A small gear motor hangs from its host's plate by two M3 screws, and this part gives each screw its thread. It sits in a 4.5 mm hole through two stacked steel ears, each 0.8 mm thick, and must hold them together for good; while the case is being closed it also has to line up the second ear with the first. Taking the first ear's outer face as datum, the case's panel stands 0.8 mm proud, and the host's plate must rest on this part without touching that panel. The ears have a radius of 3.9 mm, and on the far side the case's wall rises 4 mm from the hole's axis. A screw tightened to 1 N m must not turn it. Indoor use; 60,000 a year.

The part is thread, rivet and dowel in one, so it needs a metal that can be turned and can still be spread: brass C260, turned from bar.

- The head is 6 mm across and 1.4 mm high. It holds the host's plate 0.6 mm off the panel.
- A straight knurl of 4.58 mm runs through both ears, 1.6 mm long. It bites 0.08 mm on diameter into the 4.5 mm holes and resists the screw's torque.
- The thread runs through head and knurl, 2.7 mm long after its countersink.
- The plain tail is 4.4 mm across, so it enters the second ear with 0.1 mm of play and lines it up before the knurl bites.
- The tail is bored 3.2 mm, clear of the thread, so swaging does not close the thread. It spreads to a second head of 5.5 x 0.5 mm, inside the 4 mm to the wall.

CAD program (FreeCAD, mm):

```python
"""Mounting insert. Knurled where it passes the ears; its plain tail lines up the second ear with the first before it is swaged."""

import FreeCAD as App
import Part
from FreeCAD import Vector

SLIP = 0.1
LEAD_IN = 0.3
SHEET = 0.8
INSERT_D, INSERT_H, INSERT_THREAD = 6, 1.4, 3
EAR_HOLE, INSERT_KNURL = 4.5, 4.58  # a straight knurl bites both ears and holds about 3 N m
SWAGE_D, SWAGE_H, SWAGE_BORE = 5.5, 0.5, 3.2  # the tail is bored clear of the thread
INSERT_TAIL = EAR_HOLE - SLIP


def turned(profile):
    """A closed (radius, height) profile, revolved about z."""
    points = [Vector(r, 0, z) for r, z in profile]
    section = Part.Face(Part.makePolygon(points + points[:1]))
    return section.revolve(Vector(0, 0, 0), Vector(0, 0, 1), 360)


def swage_tail():
    """The length of plain shank that is swaged into the insert's second head."""
    return SWAGE_H * (SWAGE_D ** 2 - SWAGE_BORE ** 2) / (INSERT_TAIL ** 2 - SWAGE_BORE ** 2)


swaged = True

bore, head, knurl, grip = INSERT_THREAD / 2, INSERT_D / 2, INSERT_KNURL / 2, 2 * SHEET
tail, top = (SWAGE_D / 2, grip + SWAGE_H) if swaged else (INSERT_TAIL / 2, grip + swage_tail())
chamfer = LEAD_IN / 2

result = turned([(bore, LEAD_IN - INSERT_H), (bore + LEAD_IN, -INSERT_H),
                 (head - chamfer, -INSERT_H), (head, chamfer - INSERT_H), (head, 0), (knurl, 0), (knurl, grip),
                 (tail, grip), (tail, top - chamfer), (tail - chamfer, top),
                 (SWAGE_BORE / 2, top), (SWAGE_BORE / 2, grip), (bore, grip)])
Part.show(result)
```
